What it does: a fixed journal on which a small polyamide roller turns, greased, in a wheel that runs over damp floors.

- Roller: 8 mm bore, 44.4 long when dry. The polyamide grows by up to 0.6 mm in length, and must never bind endwise.
- Fork: two fingers 48 apart. The finished roller has to slip between them with 0.2 to spare; a screw then draws them together.
- At each end: a washer 1.2 thick, with a sleeve of 6.03 outside diameter that is pressed in.
- An M4 screw passes through the middle.
- Load: 350 N across the axis, anywhere along the length.
- 960 a year.

The fork settles the length: 48 − 0.2 − 2 × 1.2 = 45.4 mm. That leaves the roller 1 mm of end float when dry, and 0.4 mm when it has swollen fully.

The outside is 7.9 mm, which gives 0.1 mm of running clearance in the 8 mm bore. The bore is 6 mm, so the washers' sleeves press in with 0.03 mm and the roller can be handled as one part.

With 350 N at mid-span the bending moment is 350 × 45.4/4 = 4.0 N m. On 32 mm³ that is 123 MPa, well within a free-cutting steel. It is turned from bar and nickel-plated against the damp, which also gives the polyamide a smooth surface to run on.

The outer edges have 0.3 mm chamfers, so the roller slides on without being scraped.

CAD program (FreeCAD, mm):

```python
"""Roller tube."""

import FreeCAD as App
import Part
from FreeCAD import Vector

FINGER_GAP = 48
ROLLER_PLAY = 0.2  # a roller slips between the fingers' unpainted faces, and its screw then springs them on to the washers
WASHER_T = 1.2
TUBE_D, TUBE_BORE, TUBE_L = 7.9, 6, FINGER_GAP - ROLLER_PLAY - 2 * WASHER_T  # the polyamide roller runs greased on it
SMALL_LEAD = 0.3

base = Vector(0, 0, -TUBE_L / 2)
tube = Part.makeCylinder(TUBE_D / 2, TUBE_L, base)
tube = tube.makeChamfer(SMALL_LEAD, [e for e in tube.Edges if isinstance(e.Curve, Part.Circle)])
tube = tube.cut(Part.makeCylinder(TUBE_BORE / 2, TUBE_L + 2, base - Vector(0, 0, 1)))

result = tube
Part.show(result)
```
